Inside a toy's wet-proof hull, a soft rubber boot covers the switch hole, and this piece presses the boot's flange onto its seat. The flange is 2 mm thick, of 40 Shore A, and reaches from a 13 mm hole to 18.6 mm diameter; it should be squeezed by 10 to 25%. Two 4.4 mm bosses with pilots for ST2.2 screws stand 13.5 mm to either side of the centre, their tops 5.2 mm above the seat. An 8.5 mm square switch body hangs in the middle down to 2.8 mm above the seat, from a circuit board whose underside is at 11 mm. It is needed 100,000 times a year.

The force is wanted on a ring at the seat, but the screws are higher up and further out. So this is a plate with a sleeve: the plate lies on the bosses, and the sleeve reaches 3.7 mm down and stops 1.5 mm above the seat. The bosses thus set the squeeze at 0.5 mm, however hard the screws are driven.

The sleeve is 18 mm outside and 15.4 mm inside, which lets the switch through with its 12 mm diagonal. It presses on 68 mm². At about 0.5 MPa for this rubber that is some 35 N, or 17 N a screw.

With only two screws the plate bows a little between them. I start from 25% so that some can be lost, and make the plate 2.1 mm thick. I estimate that 14 to 22% remains, which is to be tested. The screw heads then end 1.9 mm below the board.

ABS is stiff enough, and the shape moulds in a two-plate tool with the sleeve drafted.

The model, in CadQuery:

```python
"""Boot clamp. z = 0 lies on the hull's two bosses."""

import math
import cadquery as cq

DRAFT = 1
CLEAR = 2.6
BOOT_FLANGE_T = 2
BOOT_SQUEEZE = 0.5
CLAMP_X, CLAMP_T, CLAMP_BOSS_H, SLEEVE_D = 13.5, 2.1, 5.2, 18

SLOPE = math.tan(math.radians(DRAFT))


def loop(ear_r, middle_r, z):
    """A band round the two ears and the middle."""
    angle = math.acos((middle_r - ear_r) / CLAMP_X)
    c, s = math.cos(angle), math.sin(angle)
    ear_x, ear_y = CLAMP_X + ear_r * c, ear_r * s
    mid_x, mid_y = middle_r * c, middle_r * s
    return (
        cq.Workplane("XY", origin=(0, 0, z))
        .moveTo(ear_x, -ear_y)
        .threePointArc((CLAMP_X + ear_r, 0), (ear_x, ear_y))
        .lineTo(mid_x, mid_y)
        .threePointArc((0, middle_r), (-mid_x, mid_y))
        .lineTo(-ear_x, ear_y)
        .threePointArc((-CLAMP_X - ear_r, 0), (-ear_x, -ear_y))
        .lineTo(-mid_x, -mid_y)
        .threePointArc((0, -middle_r), (mid_x, -mid_y))
        .close()
        .val()
    )


def peg(d, z0, z1):
    """A drafted round: d at z0, widening toward z1."""
    length = z1 - z0
    return cq.Workplane(
        obj=cq.Solid.makeCone(d / 2, d / 2 + length * SLOPE, length, cq.Vector(0, 0, z0), cq.Vector(0, 0, 1))
    )


foot = BOOT_FLANGE_T - BOOT_SQUEEZE - CLAMP_BOSS_H
ear_r, middle_r = 3, SLEEVE_D / 2 + 0.6
inset = CLAMP_T * SLOPE

plate = cq.Workplane(
    obj=cq.Solid.makeLoft(
        [loop(ear_r, middle_r, 0), loop(ear_r - inset, middle_r - inset, CLAMP_T)], True
    )
)
holes = cq.Workplane("XY").pushPoints([(CLAMP_X, 0), (-CLAMP_X, 0)]).circle(CLEAR / 2).extrude(CLAMP_T)

result = (
    plate
    .union(peg(SLEEVE_D, foot, 0))
    .cut(peg(SLEEVE_D - 2.6, foot, CLAMP_T))
    .cut(holes)
)
```
